A toothed belt under the deck of a bench washer pulls the plate carrier above it. This part joins the two through a slot. Millimetres, with the carrier in its loading position: x from the rear, y from the left, z from the bench.

- Top: the carrier's slide, underside z 85, with an M3 screw from above at x 241, y 115.5.
- Bottom: the belt's upper run, 6 wide and 0.63 thick, centred on y 115.5, top face z 60.74. A toothed plate, 20 x 17, grips it from below with M3 screws at y 110 and 121.
- Deck slot: x 101.2 to 246.8, y 111.2 to 119.8, z 78 to 82.5. The carrier moves from -134.5 to +0.5.
- An optical sensor at x 235, y 129, z 63 looks left and sees up to 6 away. It must see this part over the last 16 of the way out.
- A steel wall stands at y 126, between this part and the sensor, which looks through a 5 mm hole in it.
- Pull: at most 41 N.
- Splashes of salt water; 1,500 a year.

A narrow neck through the deck and a broad foot on the belt make this an upside-down T. It is milled in one piece from aluminium 6061.

The neck is 8 mm along the travel and 6 across, which leaves 1.25 mm to the slot all round. Its longer side lies along the pull. The belt's 41 N acts 24.6 mm below the top joint, about 1,010 N mm. That bends the neck with 1,010 / 63 mm³ = 16 MPa, and pulls on the M3 screw with 1,010 / 4 = 252 N.

The foot is 20 x 17 x 5 mm. Its two threads pass 1 mm clear of the belt's edges, and its underside lies 0.05 mm into the belt's free thickness, for grip. The front end reaches x 251, 16 mm past the sensor's eye, which sets the switching point. The right side stays 2 mm off the steel wall and 5 mm from the sensor.

CAD program (OpenSCAD, mm):

```openscad
// Belt clamp. The origin is the middle of the foot's underside,
// which lies at x 241, y 115.5, z 60.69 in the washer; the axes point the same way.

$fn = 96;

THREAD_D = 3;
THREAD_PITCH = 0.5;
SLIDE_Z = 85;
BELT_Z = 54;
PULLEY_D = 12.22;
BELT_T = 0.63;
CLAMP_L = 20;
CLAMP_W = 17;
CLAMP_T = 5;
CLAMP_POST = [8, 6];
CLAMP_HOLE_Y = 5.5;
BELT_SQUEEZE = 0.1;
CLAMP_Z = BELT_Z + PULLEY_D / 2 + BELT_T - BELT_SQUEEZE / 2;
CLAMP_H = SLIDE_Z - CLAMP_Z;
POST_DRILL = 10;
POST_TAP = 8;
eps = 0.01;

module block(x, y, z) {
    translate([-x / 2, -y / 2, 0])
        cube([x, y, z]);
}

// Blind threaded hole, down from the top of the post
module post_bore() {
    translate([0, 0, CLAMP_H - POST_DRILL])
        cylinder(d = THREAD_D - THREAD_PITCH, h = POST_DRILL + eps);
    translate([0, 0, CLAMP_H - POST_TAP])
        cylinder(d = THREAD_D, h = POST_TAP + eps);
}

// Threaded holes through the plate
module plate_bores() {
    for (y = [-CLAMP_HOLE_Y, CLAMP_HOLE_Y])
        translate([0, y, -eps])
            cylinder(d = THREAD_D, h = CLAMP_T + 2 * eps);
}

module clamp() {
    difference() {
        union() {
            block(CLAMP_L, CLAMP_W, CLAMP_T);
            block(CLAMP_POST[0], CLAMP_POST[1], CLAMP_H);
        }
        post_bore();
        plate_bores();
    }
}

clamp();
```
